Please design the cover that closes the electronics end of a robot's wrist joint. It keeps out rain and dust but must come off easily for service.

Datum is the housing's open end face, 76 outside with a 66 bore. A foam ring, 2 thick, lies on that face and seals best when squeezed by about a third. The circuit board's upper side is 8.4 below the face. It rests on three stand-offs, evenly spaced on a 58 circle, with M3 threads that begin 10 below the face and are 8 deep. Plugs and looped cables need 19 above the board.

The wrist works among branches, so nothing should catch, and the cover shouldn't rise more than 20. We need 120 a year, and the customer expects to change the electronics.

At 120 a year, with changes likely, a mould would not pay. The cap is printed in PA12 powder, which also forms its inner posts in one go.

It is a plain dome, 76 across with 2.5 walls and a 7 radius at the edge, so twigs slide off. It rises 15 above the housing and leaves almost 21 over the board for cables.

Three posts reach down and stand on the board above the stand-offs. They set the height: the rim stops 1.4 above the housing and squeezes the 2 mm foam by 30%, however hard the screws are pulled. The same M3 × 20 screws hold board and cap, with 6 of thread in each stand-off.

The screw heads sit 11 deep in 6.4 wells, out of reach of branches. The posts are 10 thick round the wells but only 7 at the foot, which keeps them inside the 66 bore.

Nothing seals the screw holes themselves: rain that stands in an open well can creep under the head and down the 3.4 hole onto the board. So each well is closed by a soft rubber plug, 7 across and 6 long, pressed in flush with the dome. Squeezed to 6.4 across, it grows to about 7.2 long, and there is 8 of room above the head. For service, a hooked pick pulls it out.

The model, in build123d:

```python
"""Small cap. Z points out of the housing along its axis; the housing's open end face is at Z = 35."""

import math
from types import SimpleNamespace
from build123d import *

def sin(angle):
    return math.sin(math.radians(angle))


def cos(angle):
    return math.cos(math.radians(angle))


def polar(radius, angle):
    return radius * cos(angle), radius * sin(angle)


def circle_of(count, diameter, start=0):
    """Points of a bolt circle."""
    return [polar(diameter / 2, start + 360 * k / count) for k in range(count)]


CLEAR = {2.5: 2.9, 3: 3.4, 4: 4.5, 5: 5.5, 6: 6.6, 8: 9, 10: 11, 12: 13.5, 14: 16, 16: 17.5}
Z = Vector(0, 0, 1)
UP = (Align.CENTER, Align.CENTER, Align.MIN)
SMALL = SimpleNamespace(
    name="Small", outside=76, top=35, cap=50, cap_round=7, bottom=-45, output=-50, torque=(14, 36),
    port=45, stub=66, port_bore=56, port_deep=8, port_screw=3, port_screw_long=10, window=17,
    collar=60, collar_top=-44, recess=45, pilot=24, output_screw=3, output_screw_long=10, output_pcd=34,
    gear=70, gear_under=-39, gear_top=-25, gear_output=53, gear_screw=3, gear_screw_long=20, gear_screws=6, gear_pcd=61, cam=38, cam_wide=9,
    bearing=6803, web_top=-18.5, stator=50, air_gap=31, rotor_bore=24, shaft_bore=13.5, plate=2, room=66, post_r=29, star=25, tube=12.7, tube_wall=1.2, board_bore=14, cap_screw=20,
    journal=12, spring=(27, 0.4, 0.9), bus=4, motor_lead=3)
GASKET_GAP = 1.4
CAP_WALL = 2.5
BOARD_AT = 23
BOARD_THICK = 1.6
POST_ANGLE = 60
SMALL.plugs = {"J1": (-3.75, 22, 0, 2.5), "J2": (-0.75, -22, 0, 2.5), "J3": (-13.5, -12.5, 270, 2.5), "J4": (-15, 15.5, 0, 2)}


def at(point, z=Z, x=None):
    """The place whose origin, Z and X are given."""
    return Plane(Vector(point), x_dir=x, z_dir=z).location


def outline(*corners, on=Plane.XY):
    """A sketch of a polygon; a corner (x, y, r) is rounded."""
    with BuildSketch(on) as sketch:
        Polygon(*[c[:2] for c in corners], align=None)
        for x, y, r in (c for c in corners if len(c) == 3):
            fillet(sketch.vertices().sort_by_distance((x, y, 0))[0], r)
    return sketch.sketch


def boss(diameter, length, *points, along=Z, mode=Mode.ADD):
    """Cylinders that start at the points."""
    with Locations(*[at(p, along) for p in points or [(0, 0, 0)]]):
        Cylinder(diameter / 2, length, align=UP, mode=mode)


def holes(diameter, depth, *points, along=Z):
    boss(diameter, depth, *points, along=along, mode=Mode.SUBTRACT)


def around(radius, z, start=POST_ANGLE, count=3):
    return [(x, y, z) for x, y in circle_of(count, 2 * radius, start)]


def cap_seat(j):
    """Where the cap's screws bear."""
    return j.plate + BOARD_AT + j.cap_screw - 6


j = SMALL

wall, board, rim = CAP_WALL, j.plate + BOARD_AT + BOARD_THICK, j.top + GASKET_GAP
with BuildPart() as part:
    revolve(outline((0, j.cap), (j.outside / 2, j.cap, j.cap_round), (j.outside / 2, rim), (j.outside / 2 - wall, rim),
                    (j.outside / 2 - wall, j.cap - wall, j.cap_round - wall), (0, j.cap - wall), on=Plane.XZ), Axis.Z)
    boss(10, j.cap - 2 - j.top - 0.5, *around(j.post_r, j.top + 0.5))
    boss(7, j.top + 1 - board, *around(j.post_r, board))
    holes(CLEAR[3], j.cap, *around(j.post_r, board))
    holes(6.4, j.cap, *around(j.post_r, cap_seat(j)))       # a soft rubber plug, 7 x 6, closes each well over its screw

result = part.part
```
